One fixed axle carries the three sheaves of a pulley block. The sheaves have 12 mm bores and turn on it at different speeds, so it must not turn with them, nor work its way out.

Take the middle of the block as datum. The sheaves are centred at 0 and 19.5 mm to either side. Outside them are two straps, 2.66 mm thick, with their outer faces 32.7 mm from the datum and 12.2 mm holes. Four thin plates between have the same holes but are too weak to hold the axle against turning. You may project up to 10 mm beyond each strap.

Together the sheaves press with 1,820 N, shared about equally; no yield at 3,640 N, counting on the straps alone for support. The sheaves are greased, and the block is used in the rain. The axle goes in from one side at a bench with a small press. 10,000 a year.

With support at the straps only, the moment in the middle is 1,820 × 31.4 − 1,213 × 19.5 = 33.5 Nm. A diameter of 11.9 mm, 0.1 mm under the sheaves' bores, has a modulus of 165 mm³ and so sees about 200 MPa. C45 carries that.

Under the head is a short ribbed neck of 12.3 mm. Pressed into one strap's 12.2 mm hole, it stops the axle turning, and a tapered lead starts it straight. The 17 mm head stops the axle sliding one way. At the other end a 2.5 mm cross hole, centred 3 mm outside the strap, takes a split pin. The tip is chamfered to find its way through the stack.

Cold heading forms the head in one piece with the shaft, with a 0.4 mm radius between them. Paint would wear off into the bearings, so the axle is phosphated and oiled.

The part in CadQuery (millimetres):

```python
"""Axle. z = 0 is the head's underside, 33.1 mm from the middle of the block; the shank points down.

The root radius stops on the edge of the strap's hole, so the head stands 0.4 mm off the strap.
"""

import cadquery as cq

BAY = 18
PLATE_T = 1.52
STRAP_T = 2.66
PITCH = BAY + PLATE_T
INSIDE = 1.5 * PITCH + PLATE_T / 2  # from the middle to a strap
OUTSIDE = INSIDE + STRAP_T
AXLE_HOLE = 12.2
BORE = 12
AXLE_D, AXLE_OUT, AXLE_CHAMFER = BORE - 0.1, 6.5, 0.5
AXLE_HEAD_D, AXLE_HEAD_H, AXLE_HEAD_EDGE, AXLE_ROOT = 17, 4, 1, 0.4
NECK_D, NECK_L, NECK_LEAD = AXLE_HOLE + 0.1, 2.8, 0.6  # ribbed, but drawn plain at the ribs' crests; pressed into the strap next to the head, so that the axle can't turn
AXLE_SEAT = OUTSIDE + AXLE_ROOT  # from the middle to the head
AXLE_L = AXLE_SEAT + OUTSIDE + AXLE_OUT
PIN_HOLE, PIN_OUT = 2.5, 3  # clear of the strap on the thickest painted stack
PIN_AT = AXLE_SEAT + OUTSIDE + PIN_OUT

axle = (
    cq.Workplane("XZ")
    .moveTo(0, -AXLE_L)
    .lineTo(AXLE_D / 2 - AXLE_CHAMFER, -AXLE_L)
    .lineTo(AXLE_D / 2, -AXLE_L + AXLE_CHAMFER)
    .lineTo(AXLE_D / 2, -NECK_L - NECK_LEAD)
    .lineTo(NECK_D / 2, -NECK_L)
    .lineTo(NECK_D / 2, -AXLE_ROOT)
    .tangentArcPoint((AXLE_ROOT, AXLE_ROOT))
    .lineTo(AXLE_HEAD_D / 2, 0)
    .lineTo(AXLE_HEAD_D / 2, AXLE_HEAD_H - AXLE_HEAD_EDGE)
    .lineTo(AXLE_HEAD_D / 2 - AXLE_HEAD_EDGE, AXLE_HEAD_H)
    .lineTo(0, AXLE_HEAD_H)
    .close()
    .revolve(360, (0, 0, 0), (0, 1, 0))
)
pin_hole = cq.Workplane("XZ", origin=(0, 0, -PIN_AT)).circle(PIN_HOLE / 2).extrude(AXLE_D, both=True)

result = axle.cut(pin_hole)
```
